A plastic cap closes the back of a robot arm's shoulder, and cleaning fluid mustn't get in at the seam. Design the seal; 120 a year.

Measured from the centre of the seam, the casting's flat rim is Ø146 outside and Ø138 inside. The cap's rim matches it. Three M4 screws lie on Ø130, 120° apart. Round each, a Ø8 stud on the cap stands on the casting and holds the two rims 1 mm apart. The metal round each screw runs inward from the rim as a boss.

Nothing moves at this joint. It is opened for service now and then, and the seal should come off with the cap and go back again. The casting is painted, the cap is painted nylon, and neither rim is perfectly flat.

The gap is fixed at 1 mm by the studs, so the seal needs something soft that fills it without pushing the cap off. I take closed-cell foam 1.5 mm thick: squeezed by a third, it follows rims that aren't quite flat, and it doesn't soak up fluid.

It is a flat shape, so a laser cuts it from sheet with no tool.

The ring follows the rim, from Ø138 to Ø146. The screws lie inside that band, and fluid could come down their holes. So at each one the ring widens to an eye of 6 mm radius, with a Ø8.4 hole that clears the stud by 0.2 mm a side. The three eyes also centre the gasket on the cap, but they don't hold it there: their holes are 0.4 mm wider than the studs, which stand only 1 mm out of the cap's rim, less than the foam's 1.5 mm. With the eyes alone, the gasket could drop off while the cap is put on, or stay behind on the casting when the cap comes off. So I order the foam with adhesive over the whole of one face, and that face is stuck to the cap's rim. The other face stays bare, so that it comes away from the casting.

The part in CadQuery (millimetres):

```python
"""Shoulder cap gasket."""

import cadquery as cq

WALL = 4
GASKET_T = 1.5  # closed-cell foam, with adhesive on the face toward the cap
SHOULDER_SEAM_R = 73
SHOULDER_CAP_PCD = 130

d = 4

tabs = (
    cq.Workplane("XY")
    .polarArray(SHOULDER_CAP_PCD / 2 + 7, 90, 360, 3)
    .slot2D(14 + 2 * d + 4, 2 * d + 4)
    .extrude(GASKET_T)
)
opening = cq.Workplane("XY").circle(SHOULDER_SEAM_R - WALL).extrude(GASKET_T).cut(tabs)

result = (
    cq.Workplane("XY")
    .circle(SHOULDER_SEAM_R)
    .extrude(GASKET_T)
    .cut(opening)
    .polarArray(SHOULDER_CAP_PCD / 2, 90, 360, 3)
    .circle(d + 0.2)
    .cutBlind(GASKET_T)
)
```
